- The part takes 63 A from a clamped cable to a switch conductor. The cable is pressed down on it inside a steel cage.
- Datum: the centre of the cage, on its inside floor.
- Cage: 6.9 mm wide inside and 8.4 mm long, with floor corners rounded to 0.6 mm. The cable enters over a sill 1.2 mm above the floor and needs 6.9 mm of height above that.
- Clamp force: 3.8 kN (2.9 N m on an M4 screw, dry).
- Conductor: an upright copper face 7.6 mm from the datum, on the side away from the cable entry. It is flat from 5.15 to 8.6 mm up. Sideways it runs from 0.85 to 7.85 mm off the cage's centre line, toward the cover.
- Room: above 1.5 mm, case ribs leave 1.5 mm in front of that face.
- Closed distribution board, indoors; the whole pole may lose 1.8 W.
- One per pole, 100,000 a year.

The cable lies low and the conductor stands higher and to one side, so the tongue is an L with a flag.

- **Foot:** it covers the cage's full 8.4 mm length. At 6 mm wide it leaves 0.45 mm a side for the rounded corners. The clamp presses it with 3,800 / (6 x 8.4) = 75 MPa on average.
- **Thickness:** 1.2 mm brings it level with the sill, so the cable slides in without a step. The upright leg also fits the 1.5 mm of room.
- **Flag:** the plain leg would overlap the conductor by only 2.15 mm. A flag 3.5 mm high and 2.8 mm wide makes that 4.95 mm, for a resistance-welded lap of about 17 mm².
- **Material:** copper. The section carries 63 / 7.2 = 8.8 A/mm², but the path is only about 13 mm long and loses 0.13 W.
- **Making:** stamped from strip, flag included, with one bend of 1 mm inside radius.

CAD program (CadQuery, mm):

```python
"""Lower supply tongue.

The origin is on the underside of the cage, 1.2 mm below the brief's datum.
x runs toward the cable entry, y up; the cover is toward -z.
"""

import cadquery as cq

PLAY = 0.2
PARTITION = 27
COPPER = 1.5
ARM_LEG = 5.4
LOW_ARM = 4
LEG_X = PARTITION - (PLAY + COPPER) / 2
TERMINAL_X = 34.5
HIDDEN_CAGE = -0.4
CAGE_T = 1.2
CAGE_L = 8.4
TONGUE_T, TONGUE_R, TONGUE_W, FLAG_W, FLAG_H = 1.2, 1, 6, 3.5, 2.8
TONGUE_BACK = TERMINAL_X - LEG_X - (COPPER + TONGUE_T) / 2
SILL = CAGE_T + TONGUE_T
HIDDEN_LEG = LOW_ARM + ARM_LEG - HIDDEN_CAGE - CAGE_T

side = -1
leg = HIDDEN_LEG

outer_x = -TONGUE_BACK - TONGUE_T / 2
inner_x = -TONGUE_BACK + TONGUE_T / 2
top = CAGE_T + leg

# The bent strip, its width about z = 0
strip = (
    cq.Workplane("XY")
    .polyline([
        (CAGE_L / 2, CAGE_T),
        (outer_x, CAGE_T),
        (outer_x, top),
        (inner_x, top),
        (inner_x, SILL),
        (CAGE_L / 2, SILL),
    ])
    .close()
    .extrude(TONGUE_W / 2, both=True)
    .edges(cq.selectors.NearestToPointSelector((inner_x, SILL, 0)))
    .fillet(TONGUE_R)
    .edges(cq.selectors.NearestToPointSelector((outer_x, CAGE_T, 0)))
    .fillet(TONGUE_R + TONGUE_T)
)

# The flag beside the end of the leg
flag = cq.Workplane("XY").box(TONGUE_T, FLAG_W, FLAG_H).translate(
    (-TONGUE_BACK, top - FLAG_W / 2, side * (TONGUE_W + FLAG_H) / 2)
)

result = strip.union(flag)
```
